A guide roller steers a sliding frame, and something has to hold it behind the frame's upright steel plate. Measure from the plate's top edge and rear face.

- The plate is 2.5 mm thick and can be welded to.
- The roller stands on a steel post, 10 mm in diameter and 8 mm tall, which is welded on and then tapped M5 right through. The post's foot is 14 mm above the top edge, and its axis 32 mm behind the rear face.
- The roller pushes with up to 200 N, towards the plate or away from it, about 26 mm above the top edge.
- A linear guide is fixed to the plate's rear, from 47 mm below the top edge downwards.
- 3,000 a year, indoors in a kitchen.

The load acts 26 mm above the plate's top edge, so it bends the bracket where it leaves the plate's rear. The first bend, 8 mm in outside radius, puts that place 5 mm below the top edge, and the lever is 31 mm. A strip 24 mm wide and 3 mm thick has a section modulus of 36 mm³ there: 200 × 31 / 36 = 172 MPa. That is about half the yield of S355, which leaves ample margin.

The strip is laser cut and bent on the brake. One leg lies flat against the plate's rear and reaches 35 mm below its top edge, for a long weld that ends 12 mm above the guide. The strip then turns back level, steps up 11 mm at 60° and ends in a flat for the post. The step brings the post's foot to its height, so the post itself stays short. The bends have a 5 mm inside radius, which suits S355 of this thickness.

A 5.5 mm hole under the post lets the M5 tap run through. The free corners are rounded to 6 mm, and the bracket is powder coated with the plate.

The part in OpenSCAD (millimetres):

```openscad
/*
Follower bracket.

y runs rearwards from the runner plate's front face, so the rear face is at y = RUNNER_T; z = 0 is the plate's top edge.
*/

$fn = 96;

PLATE = 3;
CLEAR_M5 = 5.5;
SWING_TUBE = [60, 25, 2, 3];
ROD_D = 12;
RUNNER_Y = 24.5;
RUNNER_T = 2.5;
SLIDER_T = 15;
BLOCK_T = 8;
BLOCK_Y = RUNNER_Y + RUNNER_T + SLIDER_T;
AXIS_Y = BLOCK_Y + BLOCK_T + SWING_TUBE[1] + ROD_D / 2;
FOLLOWER_Y = -22;
FOLLOWER_POST_D = 10;
BRACKET_W = 24;
BRACKET_RISE = 11;
BRACKET_KNEE = 19;
BRACKET_ANGLE = 60;
BRACKET_BEND = 5;  // S355 takes no tighter crank
BRACKET_LAP = 35;  // behind the runner plate
BRACKET_REACH = AXIS_Y + FOLLOWER_Y - RUNNER_Y;
CORNER_R = 6;
eps = 0.01;

m = PLATE / 2;
slant = BRACKET_RISE / tan(BRACKET_ANGLE);
miter = m * tan(BRACKET_ANGLE / 2);
end = BRACKET_REACH + FOLLOWER_POST_D;

// Bends: the inside radius on one side of the sheet, a plate more on the other
inside = BRACKET_BEND;
outside = BRACKET_BEND + PLATE;

// Sharp corners of the sheet's two sides, as [y, z, bend radius]
upper = [
    [RUNNER_T, PLATE, outside],
    [BRACKET_KNEE - miter, PLATE, inside],
    [BRACKET_KNEE + slant - miter, PLATE + BRACKET_RISE, outside],
];
lower = [
    [RUNNER_T + PLATE, 0, inside],
    [BRACKET_KNEE + miter, 0, outside],
    [BRACKET_KNEE + slant + miter, BRACKET_RISE, inside],
];

function xy(p) = [p[0], p[1]];
function unit(v) = v / norm(v);

// Arc of radius r that rounds the corner p between its neighbours a and b
function bend(a, p, b, r) =
    let (
        u = unit(a - p),
        v = unit(b - p),
        half = acos(u * v) / 2,
        centre = p + unit(u + v) * r / sin(half),
        start = p + u * r / tan(half) - centre,
        from = atan2(start[1], start[0]),
        sweep = sign(u[1] * v[0] - u[0] * v[1]) * (180 - 2 * half),
        steps = max(1, round($fn * abs(sweep) / 360))
    )
    [for (i = [0 : steps])
        let (t = from + sweep * i / steps)
        centre + r * [cos(t), sin(t)]];

// Outline of [x, y, radius] corners; radius 0 stays sharp
function rounded(pts) =
    let (n = len(pts))
    [for (i = [0 : n - 1])
        each pts[i][2] > 0
            ? bend(xy(pts[(i + n - 1) % n]), xy(pts[i]), xy(pts[(i + 1) % n]), pts[i][2])
            : [xy(pts[i])]];

module bracket() {
    rotate([90, 0, 90])
        linear_extrude(BRACKET_W, center = true)
            polygon(rounded(concat(
                [[RUNNER_T, -BRACKET_LAP, 0]],
                upper,
                [[end, PLATE + BRACKET_RISE, 0], [end, BRACKET_RISE, 0]],
                [for (i = [len(lower) - 1 : -1 : 0]) lower[i]],
                [[RUNNER_T + PLATE, -BRACKET_LAP, 0]]
            )));
}

// Waste outside a rounded corner whose arc is centred on the origin
module corner_waste(r) {
    difference() {
        square(r + eps);
        circle(r);
    }
}

difference() {
    bracket();

    translate([0, 0, BRACKET_RISE - eps])
        linear_extrude(PLATE + 2 * eps) {
            for (side = [0, 1])
                mirror([side, 0])
                    translate([BRACKET_W / 2 - CORNER_R, end - CORNER_R])
                        corner_waste(CORNER_R);

            translate([0, BRACKET_REACH])
                circle(d = CLEAR_M5);
        }
}
```
